Two rocker switches, for mains and alarm battery, sit in a recess behind a locked hatch in a freezer's base. This part holds them.

Datum: centre of the hatch opening, on the front face of a 2 mm steel post. The opening is 36 mm wide and 113 mm high.
- Switch centres: 35 mm below and 5 mm above the datum, with their seat 25 mm behind the front face.
- Each switch snaps into a cut-out 19.2 mm wide and 12.9 mm high, and its rocker stands 5.1 mm proud of the seat. Its tabs reach 17.1 mm behind the seat; those of the mains switch carry 230 V, and no finger may reach them.
- A finger presses with up to 10 N.
- Behind the shut hatch, its rim reaches 10 mm in. The lock's parts reach 12.5 mm in, and the lock's cam reaches 61.5 mm above the datum. The cam's screw is driven from behind, in line with the lock.
- The part sits on the post's back, which is flat to 30 mm right of the datum.
- Dry, indoors; 2,000 a year.

The switches need a seat 25 mm behind the post's face, reached through a 36 x 113 mm opening. A strip of 1.2 mm DC01 is laser-cut and bent into a hat shape, 40 mm wide, with a side wall along each long edge of its floor. Its two feet are welded to the back of the post above and below the opening, and the part is powder-coated.

The hat's end walls stand 70 mm from the centre. That is 13.5 mm beyond the opening's ends, and it leaves the lock's cam, which reaches 61.5 mm, free to turn inside. At 40 mm wide the strip stays on the flat of the post.

A 10 N push near mid-span gives 10 x 140 / 4 = 350 N·mm. Beside a switch cut-out 20.8 mm of floor is left, which together with the two side walls has a section modulus of about 300 mm³, so the stress is about 1 MPa. At the ends of the side walls 34 mm of floor carries alone, with 8.2 mm³; even the full 350 N·mm would give only 43 MPa there. The floor also has a 12 mm hole opposite the lock, for the driver that turns the cam's screw.

A hat that is open along both sides doesn't keep fingers out. With the hatch off, a finger can pass through the 23 mm gap between post and seat and curl round the strip's edge to the mains switch's live tabs, 16 mm in from that edge. So the floor has a wall along each long edge, folded toward the post, 22 mm high and 136 mm long. That leaves a gap of 1 mm at the post and 2 mm at each end. A 0.5 mm slit at each end lets the wall fold. Within the 40 mm width these walls stand 37.6 mm apart, so they clear whatever passes the 36 mm opening. The driver's hole lies over 70 mm above the mains tabs, and a finger bent behind the floor reaches about 60 mm. The walls also bar the cam's way in from the side, so the cam must go on the lock before the hatch goes in, and be turned sideways to pass the opening.

The model, in CadQuery:

```python
"""Switch bracket."""

import cadquery as cq


def mirrored(corners):
    return corners + [(-x, y) for x, y in corners[::-1]]


BASE_T = 2
COVER_T = 1.2
HATCH_LOCK_AT = (0, 45)
SWITCHES = [(0, y) for y in (-35, 5)]  # mains, battery
GUARD_H, GUARD_L = 22, 136  # side walls that keep fingers from the live tabs

near = mirrored([(88, -BASE_T), (70, -BASE_T), (70, -25)])
far = mirrored([(88, -BASE_T - COVER_T), (70 + COVER_T, -BASE_T - COVER_T), (70 + COVER_T, -25 - COVER_T)])

# Bent sheet, with the inside of the bends rounded first
bracket = (
    cq.Workplane("YZ")
    .polyline(near + far[::-1])
    .close()
    .extrude(20, both=True)
    .edges("|X")
    .edges(cq.selectors.BoxSelector((-1, -80, -25.5), (1, 80, -2.5)))
    .fillet(COVER_T)
    .edges("(|X and (>Z or <Z)) exc (<Y or >Y)")
    .fillet(2 * COVER_T)
)

# Side walls, folded from the floor's long edges toward the post
inner = mirrored([(20 - COVER_T, -25 + GUARD_H), (20 - COVER_T, -25)])
outer = mirrored([(20, -25 + GUARD_H), (20, -25 - COVER_T)])
guard = (
    cq.Workplane("XZ")
    .polyline(inner + outer[::-1])
    .close()
    .extrude(GUARD_L / 2, both=True)
    .edges("|Y")
    .edges(cq.selectors.BoxSelector((-19, -1, -25.5), (19, 1, -24.5)))
    .fillet(COVER_T)
    .edges("|Y and <Z")
    .fillet(2 * COVER_T)
)

# The floor's square edges give way to the bends, and a slit is left at each end of a wall
edges = cq.Workplane("XY", origin=(0, 0, -25)).pushPoints([(-20, 0), (20, 0)]).box(6, GUARD_L + 1, 6)

switches = cq.Workplane("XY", origin=(0, 0, -25)).pushPoints(SWITCHES).box(19.2, 12.9, 6)
lock = cq.Workplane("XY").center(*HATCH_LOCK_AT).circle(12 / 2).extrude(30, both=True)

result = bracket.cut(edges).union(guard).cut(switches).cut(lock)
```
